- Earths the mouth of a metal transceiver cage to the equipment's front panel, on all four sides.
- Cage outside: 14.5 wide, 9.45 high, corners R0.55. The mouth is the datum; distances run rearward from it.
- Panel: inner face 3.6 mm back, 0.86 thick. Gaps from cage to cut-out: 0.31 on top, 0.375 at the sides, 0.64 below.
- Underneath, a latch 5 mm wide, on the centre line, swings down through the cage's underside from 9.1 mm back to the mouth. At full swing its lower face is 0.39 mm below the cage's underside 5.6 mm back, and 0.55 mm below it 3.6 mm back. Nothing may block it.
- Also underneath, two ledges 0.25 deep lie 4.0 to 6.4 mm back, outward of 6.35 mm from the centre line.
- The panel is pushed on from the front once the cage is soldered down.
- The cage is nickel silver; joints can be reached from outside only.
- -55 to 105 °C, 1,000,000 a year.

Gaps of 0.31 to 0.64 mm call for a very thin spring. Phosphor bronze foil, 0.05 mm thick and spring-tempered, is bought nickel-plated and stamped in a progressive die.

A 1 mm band wraps the mouth and is welded at 16 spots. Small projections hold it 0.03 mm off the cage at the welds. Behind it, arches stand 0.83 mm high on top, 0.70 at the sides and 0.96 below, all more than their gaps. Slots at 2.4 mm pitch part them into six fingers on top and four on each side. On top and at the sides the tips stay joined. All tips are free to slide on the cage as the panel flattens the arches.

Below, the arch is 12.6 mm wide to fit between the ledges. Two cuts, 6.6 mm wide, clear the latch in front and behind; the front one ends in a slant that the panel can ride up.

The foil works near its 0.5% strain limit by estimate, so a panel pressed hard to one side may set that row slightly.

The model, in CadQuery:

```python
"""EMI collar.

x runs forward to the mouth at x = LENGTH, so a distance back from the mouth is LENGTH - x; z = 0 lies T above the cage's underside.
"""

import math

import cadquery as cq

NEAR, FAR = SIDES = (-1, 1)
T = 0.25  # the cage's strip
BEND_R = 0.3
EASE = 0.15
LENGTH = 48.8
WIDTH = 14
HEIGHT = 8.95
WALL, TOP = WIDTH / 2 + T, HEIGHT + T  # outer faces
PLAY = 0.05
LEDGE_Y = 6.35
LATCH_ROOT = 39.7
FOIL = 0.05
BAND_W, BAND_RELIEF = 1, 0.1
BAND_X, WELD_X = LENGTH - BAND_W, LENGTH - 0.5
TOP_ARCH = [(13.5, 1), 2.8, (-47.5, 2.6), 0.6]
SIDE_ARCH = [(23, 0.6), 0.3, (-46, 5.7), 0.45]
LOWER_ARCH = [(26, 1.5), 0.7, (-15, 2), 1.1, (-40, 2.2), 1.3]
FINGER_PITCH, SLOT_W, SLOT_X = 2.4, 0.65, (47.15, 42.95)  # the middles of a slot's round ends
WIDE_W, NARROW_W = 13.3, 8.3
TOP_SLOTS, SIDE_SLOTS = ([FINGER_PITCH * i for i in range(-n, n + 1)] for n in (2, 1))
LOWER_W, LOWER_SLOT_Y, LOWER_SLOT_W = 2 * (LEDGE_Y - PLAY), 5, 0.4
LATCH_GAP_W, LATCH_GAP_X, LATCH_GAP_POINT, TIP_GAP_X = 6.6, 45.9, 45.2, 43.2
SEAM = 0.1  # the band's ends meet in line with the far lower slot
WELD_D, WELD_H = 0.6, 0.03  # weld projections, on which the band stands off the cage
TOP_WELDS, SIDE_WELDS = [-4, -2, 2, 4], [2.1 * (i - 1.5) for i in range(4)]
LOWER_WELDS = [side * LOWER_SLOT_Y + way * 0.8 for side in SIDES for way in SIDES]
ARCH_START = (-BAND_X, WELD_H + FOIL / 2)  # arches are drawn rearward from the band


def path(start, steps, t):
    """The middle line of a bent strip: its start, then the middle and end of each leg, as (x, y, heading)."""
    stations = [(*start, 0)]
    for step in steps:
        x, y, heading = stations[-1]
        for part in (0.5, 1):
            if isinstance(step, tuple):
                turn = step[0] * part
                chord = 2 * (step[1] + t / 2) * math.sin(math.radians(abs(turn) / 2))
            else:
                turn, chord = 0, step * part
            way = math.radians(heading + turn / 2)
            stations.append((x + chord * math.cos(way), y + chord * math.sin(way), heading + turn))
    return stations


def section(plane, start, steps, t):
    """The section of a bent strip."""
    lower, upper = (
        [
            (x - side * t / 2 * math.sin(math.radians(a)), y + side * t / 2 * math.cos(math.radians(a)))
            for x, y, a in path(start, steps, t)
        ]
        for side in SIDES
    )
    legs = [(isinstance(step, tuple), 2 * i) for i, step in enumerate(steps)]
    line = cq.Workplane(plane).moveTo(*upper[0])
    for bent, i in legs:
        line = line.threePointArc(upper[i + 1], upper[i + 2]) if bent else line.lineTo(*upper[i + 2])
    line = line.lineTo(*lower[-1])
    for bent, i in reversed(legs):
        line = line.threePointArc(lower[i + 1], lower[i]) if bent else line.lineTo(*lower[i])
    return line.close()


def band_block(grow):
    """A rounded block over the mouth, so far outside the cage."""
    return (
        cq.Workplane("YZ", origin=(BAND_X, 0, HEIGHT / 2))
        .rect(2 * (WALL + grow), TOP + T + 2 * grow)
        .extrude(BAND_W)
        .edges("|X")
        .fillet(BEND_R + T + grow)
    )


bottom = cq.Plane((0, 0, -T), (-1, 0, 0), (0, 0, -1))
walls = [
    (cq.Plane((0, 0, TOP), (-1, 0, 0), (0, 0, 1)), TOP_ARCH, WIDE_W, TOP_SLOTS, TOP_WELDS),
    (bottom, LOWER_ARCH, LOWER_W, [], LOWER_WELDS),
]
walls += [
    (cq.Plane((0, side * WALL, HEIGHT / 2), (-1, 0, 0), (0, side, 0)), SIDE_ARCH, NARROW_W, SIDE_SLOTS, SIDE_WELDS)
    for side in SIDES
]

# Band round the mouth, relieved at its corners
collar = band_block(WELD_H + FOIL).cut(band_block(WELD_H))
collar = collar.cut(
    cq.Workplane("YZ", origin=(BAND_X, 0, HEIGHT / 2))
    .rarray(WIDE_W + WIDTH, NARROW_W + HEIGHT, 2, 2)
    .rect(WIDTH, HEIGHT)
    .extrude(BAND_RELIEF, both=True)
)

# On each wall an arch and a row of weld spots; on top and at the sides the arch is slotted into fingers that stay joined at their tips
weld = cq.Solid.makeCone(WELD_D / 2, WELD_D / 2 + WELD_H, WELD_H)
for wall, arch, width, slots, welds in walls:
    across = cq.Plane(wall.origin, wall.xDir, -wall.yDir)
    collar = collar.union(section(across, ARCH_START, arch, FOIL).extrude(width / 2, both=True))
    if slots:
        collar = collar.cut(
            cq.Workplane(wall)
            .pushPoints([(-sum(SLOT_X) / 2, v) for v in slots])
            .slot2D(SLOT_X[0] - SLOT_X[1] + SLOT_W, SLOT_W)
            .extrude(BAND_W)
        )
    bumps = (
        cq.Workplane(wall)
        .pushPoints([(-WELD_X, v) for v in welds])
        .eachpoint(lambda loc: weld.moved(loc), True)
    )
    collar = collar.union(bumps).cut(bumps.translate(wall.zDir * FOIL))

# Underneath: two gaps for the latch, two open slots, and the band's seam
under = cq.Workplane("XY", origin=(0, 0, -T))
latch_gap = (
    under.polyline(
        [
            (LENGTH, -LATCH_GAP_W / 2),
            (LATCH_GAP_X, -LATCH_GAP_W / 2),
            (LATCH_GAP_POINT, 0),
            (LATCH_GAP_X, LATCH_GAP_W / 2),
            (LENGTH, LATCH_GAP_W / 2),
        ]
    )
    .close()
    .extrude(-BAND_W)
    .edges("|Z and (not >X)")
    .fillet(EASE)
)
tip_gap = (
    under.center((LATCH_ROOT + TIP_GAP_X) / 2, 0)
    .rect(TIP_GAP_X - LATCH_ROOT, LATCH_GAP_W)
    .extrude(-BAND_W)
    .edges("|Z and >X")
    .fillet(EASE)
)
lower_slots = (
    under.pushPoints([(0, side * LOWER_SLOT_Y) for side in SIDES])
    .rect(2 * (BAND_X + BAND_RELIEF), LOWER_SLOT_W)
    .extrude(-BAND_W)
    .edges("|Z")
    .fillet(EASE)
)
seam = under.center(LENGTH, LOWER_SLOT_Y).rect(3 * BAND_W, SEAM).extrude(-BAND_W)
collar = collar.cut(latch_gap).cut(tip_gap).cut(lower_slots).cut(seam)

result = collar
```
